- Job: set how deep a ring gear meshes with its pinion in a robot's wrist. The fitter measures each gear set and picks the thickness; 0.5 mm is nominal.
- The gear has a spigot 88 mm across and, behind it, a flat shoulder out to 120 mm.
- The shoulder presses through this piece on a bearing's inner ring, 110 mm inside and 122 outside. The hub inside that ring stands 0.5 mm lower and doesn't touch. With 0.5 mm fitted, the end of the spigot stands 0.15 mm off the hub's floor.
- Eight screws, all inside the spigot, clamp the stack with about 50 kN.
- The joint passes 170 Nm at peak.
- Runs in oil. 5,000 fitted a year.

The fitter needs the same ring in several exact thicknesses. Rolled shim stock comes that way, so only the outline has to be cut. A laser does that from any thickness without a tool. The thinnest size must stay above 0.5 − 0.15 = 0.35 mm: there the spigot lands on the hub's floor, and the bearing's ring is no longer clamped. If a gear set needs less, the hub's floor is first turned deeper by as much as the piece is thinner than 0.5 mm, which keeps the gap of 0.15 mm: 0.2 mm deeper for a piece of 0.3 mm.

The bore is 88.2 mm: it drops over the spigot and is centred by it. The outside is 120 mm, the same as the gear's shoulder, so nothing sticks out into the oil.

Only the band from 110 to 120 mm is pressed, about 1,500 mm² once the neighbours' chamfers are taken off. 50 kN gives 33 MPa there, far below what 304 bears, so the thickness stays true. With a friction of 0.12 at a mean radius of 57.5 mm, the faces hold 345 Nm, twice the peak. No screw holes are needed, since the screws pass inside the spigot.

Stainless stock doesn't rust while the graded sizes wait on the shelf.

CAD program (FreeCAD, mm):

```python
"""J5 shim."""

import FreeCAD as App
import Part
from FreeCAD import Vector

SHIM = 0.5


def rod(d, z0, z1, x=0, y=0):
    return Part.makeCylinder(d / 2, z1 - z0, Vector(x, y, z0))


J5_SPIGOT = 88
J5_SHIM = (J5_SPIGOT + 0.2, 120, SHIM)


def make_shim(bore, d, thick=SHIM):
    return rod(d, 0, thick).cut(rod(bore, 0, thick))


result = make_shim(*J5_SHIM)
Part.show(result)
```
